A robot arm's joints end in printed nylon drums, each screwed to a turning aluminium disc by six M5 cap screws on an 80 circle. Nylon creeps under a screw head, so every screw needs a part in the drum's floor that takes the clamping.

- The floor is 9.5 mm thick, and its outer face lies on the disc. The screw comes from inside; its head is 8.5 mm across.
- Inside, the floor is a ring between radius 32 and radius 47.
- Each screw is tightened to about 5 kN.
- The joint's torque peaks at 176 N m, either way, and the drum is also pulled off the disc when the arm is loaded sideways.

The joint must not work loose in a season outdoors. Three drums a rover, so 18 pieces a year.

The clamp has to be metal from head to disc, so the sleeve is exactly as long as the floor is thick, 9.5 mm. Six screws at 5 kN and a friction of 0.15 hold 6 × 5,000 × 0.15 × 0.04 = 180 N m, just over the peak.

The nylon then drives against the sleeve's side. At peak each sleeve takes 176 / 0.04 / 6 = 733 N. With 10 mm of diameter over 8 mm of length that is 9 MPa, which PA12 bears.

A flange of 13 mm, 1.5 mm thick, at the head's end keeps the drum from pulling off over the sleeve. It ends 0.5 mm short of the ring's outer edge.

The bore is 5.5 mm. Under the head, 5 kN on the ring between 8.5 and 5.5 mm makes about 150 MPa, so I take 7075-T6 rather than a softer alloy. The sleeves are turned from bar and bonded into the drum.

The part in FreeCAD (millimetres):

```python
"""Drum sleeve."""

import math
import FreeCAD as App
import Part
from FreeCAD import Vector


def chamfered(section):
    """The corners of a turned section; (r, z, c) is a corner with a chamfer of c."""
    corners = []
    for k, (r, z, *c) in enumerate(section):
        for other in (section[k - 1], section[(k + 1) % len(section)]) if c else ():
            share = c[0] / math.dist(other[:2], (r, z))
            corners.append((r + share * (other[0] - r), z + share * (other[1] - z)))
        corners += [] if c else [(r, z)]
    return corners


def turn(section):
    points = [Vector(r, 0, z) for r, z in chamfered(section)]
    face = Part.Face(Part.makePolygon(points + points[:1]))
    return face.revolve(Vector(0, 0, 0), Vector(0, 0, 1), 360)


DRUM_FLOOR = 9.5
DRUM_SLEEVE = [(2.75, 0), (5, 0, 0.3), (5, DRUM_FLOOR - 1.5), (6.5, DRUM_FLOOR - 1.5, 0.2), (6.5, DRUM_FLOOR, 0.2), (2.75, DRUM_FLOOR)]


def make_drum_sleeve():  # bonded in the drum and clamped to the disc: the screws bear on metal, and the nylon on the sleeves' sides
    return turn(DRUM_SLEEVE)


result = make_drum_sleeve()
Part.show(result)
```
